A small servo's housing, 40.3 × 20.2 mm with 1.2 mm walls, is open underneath and needs a lid; we build 30,000 a year. Measured up from the housing's lower rim, a circuit board of 17.2 × 30.6 mm lies with its underside at 0.5 mm and must not drop, while solder joints hang down to 0.2 mm below the rim. Screw tubes of 2 mm radius stand in the corners on 15.1 × 35.2 mm for 1.8 mm screws driven from below, and in one end wall a soft lead bush, 6 mm wide, hangs 0.4 mm below the rim and has to be squeezed flush, its 7 mm wide inner flange reaching lower still.

The lid has to locate itself, back the board and squeeze the bush, all in one push. It is moulded in glass-filled PBT, 2.0 mm high with a 1.1 mm floor, which leaves 0.7 mm under the solder joints.

A lip with 0.1 mm of clearance a side enters the housing and passes round the screw tubes. At both ends it is 1.3 mm high, so it has found its place before the bush, with 0.4 mm to go, is touched. Along the board it drops to a ledge of 0.3 mm, which stays 0.2 mm under the board's edges and keeps it from falling off its supports.

A pocket 7.4 mm wide clears the bush's inner flange. The screw holes are 2.1 mm, so the lip does the locating and the screws only clamp. A 0.15 mm bevel runs round the seam.

CAD program (build123d, mm):

```python
"""Bottom cover. Shallow lid; its lip enters the middle case at both ends before the grommet is touched, and backs the board between; z = 0 is its underside."""

from build123d import *

LENGTH, WIDTH, CORNER_R = 40.3, 20.2, 1.2
DRAFT, SHUT_DRAFT = 0.5, 3.0  # on the outer walls, and on the lip
EDGE_R = 0.2
ROOT_R = 0.3  # inside corners
FIT = 0.025
ROOM = 0.1
COVER_H = 2.0
SEAM_BEVEL = 0.15
COVER_FLOOR, COVER_LIP_W = 1.1, 0.9
COVER_LIP_H, COVER_LEDGE_H, COVER_LEDGE_L = 1.3, 0.3, 33.4  # the lip is cut down to a ledge under the board
MIDDLE_WALL = 1.2
SCREW_X, SCREW_Y = 15.1, 35.2
SCREW_CLEAR_D = 1.9
POST_R, ROOM_CORNER_R = 2.0, 0.6
NOTCH_W = 6.0
GROMMET_RIM = 0.5
ON_BASE = (Align.CENTER, Align.CENTER, Align.MIN)


def level(z):
    return Plane.XY.offset(z)


def screw_places():
    return GridLocations(SCREW_X, SCREW_Y, 2, 2)


def room_outline(width, length, post_r=POST_R, corner=ROOM_CORNER_R):
    """The room inside a wall, less the four screw posts in its corners."""
    with BuildSketch() as outline:
        Rectangle(width, length)
        with GridLocations(SCREW_X + 2 * post_r, SCREW_Y + 2 * post_r, 2, 2):
            RectangleRounded(4 * post_r, 4 * post_r, post_r, mode=Mode.SUBTRACT)
        if corner:
            fillet(outline.vertices().filter_by(lambda v: abs(v.X) > width / 2 - FIT or abs(v.Y) > length / 2 - FIT), corner)
    return outline.sketch


def edges_at(builder, z):
    return builder.edges().filter_by(lambda e: all(abs((e @ t).Z - z) < 1e-4 for t in (0, 0.5, 1)))


def sides_of(builder):
    """The upright faces of the feature just made."""
    return builder.faces(Select.LAST).filter_by(lambda f: abs(f.normal_at().Z) < 1e-4)


lip = (WIDTH - 2 * (MIDDLE_WALL + ROOM), LENGTH - 2 * (MIDDLE_WALL + ROOM))
with BuildPart() as cover:
    with BuildSketch():
        RectangleRounded(WIDTH, LENGTH, CORNER_R)
    extrude(amount=COVER_H)
    draft(sides_of(cover), level(COVER_H), -DRAFT)
    fillet(edges_at(cover, 0), EDGE_R)
    chamfer(edges_at(cover, COVER_H), SEAM_BEVEL)

    # Lip and hollow
    with BuildSketch(level(COVER_H)):
        add(room_outline(*lip, POST_R + ROOM))
    extrude(amount=COVER_LIP_H)
    draft(sides_of(cover), level(COVER_H), SHUT_DRAFT)
    chamfer(edges_at(cover, COVER_H + COVER_LIP_H), EDGE_R)
    with BuildSketch(level(COVER_FLOOR)):
        add(room_outline(*(size - 2 * COVER_LIP_W for size in lip), POST_R + ROOM + COVER_LIP_W, 0.0))
    extrude(amount=COVER_H + COVER_LIP_H, mode=Mode.SUBTRACT)
    fillet(edges_at(cover, COVER_FLOOR), ROOT_R)
    with Locations((0, 0, COVER_H + COVER_LEDGE_H)):
        Box(WIDTH, COVER_LEDGE_L, COVER_LIP_H, align=ON_BASE, mode=Mode.SUBTRACT)

    # Room for the grommet's inner flange
    with Locations((0, LENGTH / 2 - MIDDLE_WALL, COVER_FLOOR)):
        Box(NOTCH_W + 2 * (GROMMET_RIM + EDGE_R), 2 * COVER_H, COVER_H + COVER_LIP_H, align=(Align.CENTER, Align.MAX, Align.MIN), mode=Mode.SUBTRACT)
    with screw_places():
        Cylinder(SCREW_CLEAR_D / 2 + ROOM, COVER_H, align=ON_BASE, mode=Mode.SUBTRACT)

result = cover.part
```
